Inside a wet blasting cabinet, a loaded cart runs on two rails and must stay put while the operator works. One design serves both sides.
- Datum: the left wall's inner face and the rail's seat.
- The rail lies on a beam from x = 5 to 1031 and on the door sill, which ends at 1068. There an outside stand's rail begins, levelled separately.
- Acetal wheels: 90 mm tread, 500 mm wheelbase. On one side they have 102 mm flanges and a groove 13 mm wide at the tread.
- Beside the rail the doorway's wall stands 10 mm high. The shut door's lower edge is at 28 mm.
- The inner wheel rests at x = 228, against a stop welded on top from x = 133 to 183.
- From there the cart must not roll out by itself, yet pulling it free may take at most 75 N per rail, with 346 N on each wheel.
- Worst wheel load 0.9 kN; wet abrasive; 100 a year.

Height is squeezed from two sides. The wheel flanges reach 6 mm below the tread and must clear the 10 mm wall in the doorway, while the door closes at 28 mm. A flat bar 25 mm high leaves 9 mm under the flanges and 3 mm under the door. It is 10 mm wide, so the 13 mm groove has 3 mm of play for a rail that isn't quite straight.

To hold the cart I mill a shallow dip into the top at x = 228: 1 mm deep, with a radius of 50 mm. The wheel's own radius is 45, so it settles on the bottom. At the dip's edge the slope is 11.5 degrees, and leaving it takes 346 x 0.203 = 70 N. No catch is needed that beads could jam.

The bar is 304, since wheels and abrasive would strip paint from the running face. It is sawn to 1067 mm, which leaves a 1 mm gap to the stand's rail. The two can then be levelled without touching, and a 90 mm wheel hardly notices the gap.

The part in build123d (millimetres):

```python
"""Inner rail.

Its origin is the middle of its underside, 533.5 mm from the left wall's inner face.
The constants that end in _X count from the cabinet's middle, 518 mm from that face.
"""

from build123d import *

SHEET = 2  # walls, hopper, beams, door; every bend has an inside radius of one thickness unless stated
HALF = 550  # half the width and depth over the posts
LIP = 30  # the walls stand this far behind the posts' faces
SHELL = HALF - LIP
ROOM = SHELL - SHEET
RAIL_W = 10
RAIL_H = 25
INNER_RAIL_L, INNER_RAIL_X = ROOM + HALF - 1, (HALF - 1 - ROOM) / 2
INNER_STOP_X = -335
WHEEL_D = 90
DIP_X = INNER_STOP_X + WHEEL_D / 2  # here the inner wheels settle, and keep the cart in the chamber
DIP_R, DIP_DEEP = 50, 1
UP = (Align.CENTER, Align.CENTER, Align.MIN)
CUT = Mode.SUBTRACT

with BuildPart() as part:
    Box(INNER_RAIL_L, RAIL_W, RAIL_H, align=UP)
    with Locations(Location((DIP_X - INNER_RAIL_X, 0, RAIL_H - DIP_DEEP + DIP_R), (90, 0, 0))):
        Cylinder(DIP_R, RAIL_W, mode=CUT)

result = part.part
```
